Users take the head off this pipette by hand, and this nut is what holds it on. Datum: the end face of the handle's collar, on the axis, z up. The collar has an M18 × 1 thread from z = 0 to 6.5. Above that it goes on plain, 18 mm across, into the handle, whose underside is at z = 7.5. Through it hangs the head's neck, 14 mm across, with a snap ring of 1 mm wire round it, 15 mm outside, its underside at z = −0.9. Springs press that ring down with 137 N, 170 at worst, and it turns under this load whenever the head is turned. The ring mustn't spread out of its groove, and the tightening must not change the load on it.

Below is the ejector clip: a sleeve 16.6 across that rises to z = −3.3, and a shoulder that needs a stop at z = −8.5. Its wall leaves a space 22.1 across. Fingers tighten the nut to 1 N m. Five autoclave cycles; 5,000 a year.

Steady load, steam and a fine thread point to PBT-GF30, moulded on a core that unscrews.

Inside, a step at z = 0 seats on the collar's end. However hard the nut is tightened, the lip that carries the ring stays at the same height, so the ring's load doesn't change. The lip is 2.1 mm thick with a 14.2 mm bore. At its root 170 N spreads over π × 17 × 2.1 = 112 mm², which is 1.5 MPa. Just above it a recess of about 15.2 mm surrounds the ring and keeps it from opening.

The nut reaches up to z = 6.8, past the end of the collar's thread at z = 6.5. Threaded to its top, it would catch on the plain collar with the step still 0.3 mm short. So the top 1 mm of the bore is opened to 18.4 mm and has no thread. Below it, 5.8 mm of thread holds the nut.

A skirt reaches down to z = −8.5 and stops the clip's shoulder. Its hollow, 17 mm wide at the top and wider below, clears the clip's sleeve and ends 0.3 mm above it.

Outside, the nut is 21.4 mm across and 15.3 high. Twenty-two flutes, 0.5 to 0.65 mm deep, give the fingers their hold.

The part in CadQuery (millimetres):

```python
"""Connecting nut. Origin on the axis at the skirt's lower end, 8.5 below the end face of the handle's collar."""

import cadquery as cq

NECK_D = 14
CLIP_SLEEVE = 16.6
NUT_D = 21.4
NUT_H = 15.3
NUT_SKIRT, NUT_LIP, NUT_SEAT, COLLAR = 5.5, 7.6, 8.5, 18  # pushed 8 down the loose head, the nut bares the wire ring
MOUTH_D, MOUTH_H = 18.4, 1  # without thread, it clears the plain collar above the collar's thread


def turned(*points):
    """A profile of (r, z) points, revolved about Z."""
    return cq.Workplane("XZ").polyline(points).close().revolve(360, (0, 0, 0), (0, 1, 0))


r = NUT_D / 2
nut = turned((NECK_D / 2 + 0.1, NUT_SKIRT), (CLIP_SLEEVE / 2 + 0.2, NUT_SKIRT), (CLIP_SLEEVE / 2 + 0.3, 0.6), (CLIP_SLEEVE / 2 + 0.6, 0),
             (r - 0.15, 0), (r, NUT_H - 0.4), (r - 0.3, NUT_H), (MOUTH_D / 2, NUT_H), (MOUTH_D / 2, NUT_H - MOUTH_H),
             (COLLAR / 2, NUT_H - MOUTH_H), (COLLAR / 2, NUT_SEAT),
             (7.6, NUT_SEAT), (7.55, NUT_LIP), (NECK_D / 2 + 0.1, NUT_LIP))  # a recess in the lip hoops the wire ring

flute = cq.Solid.makeCone(1.05, 0.8, NUT_H - 2.3)
flutes = cq.Workplane("XY").polarArray(r + 0.25, 0, 360, 22).eachpoint(lambda loc: flute.moved(loc))

result = nut.cut(flutes)
```
